A 23 to 25 kg drone lands on two skids, and we want something soft at their four ends, 800 pieces a year.

Each skid is a level 20 mm aluminium tube, 470 mm long, its axis 20 mm above the ground. Measured from the skid's middle, the nearest leg joint ends at 100 mm and the tube at 235 mm. The leg joint reaches down to 13 mm below the tube's axis and must not strike the ground in a normal landing.

A 3 g landing puts about 184 N on each piece. It should also cover the tube's end, grip without fasteners, and be replaced by hand in the field. It will meet gravel, wet stubble and crop chemicals.

A length of extruded foam tube does all of this with one cut. Worn pieces are pulled off and new ones pushed on.

The outside is 40 mm, which sets the skid's axis at the given 20 mm. That leaves about 10 mm of foam under the tube. The leg joint stands 7 mm over the ground, so the foam can give by that much before metal touches. Whether it stays within that at 184 N depends on the grade of foam and is to be tested.

The bore is 19 mm on a 20 mm tube. The stretch of 1 mm holds the sleeve by friction.

At 88 mm long it fits between leg joint and tube end, and can stand 5 mm past the end to cover the edge.

The part in CadQuery (millimetres):

```python
"""Skid sleeve."""

import cadquery as cq

FOAM_D = 40
FOAM_L = 88
FOAM_BORE = 19

# a tube along X from 0
result = cq.Workplane("YZ").circle(FOAM_D / 2).circle(FOAM_BORE / 2).extrude(FOAM_L)
```
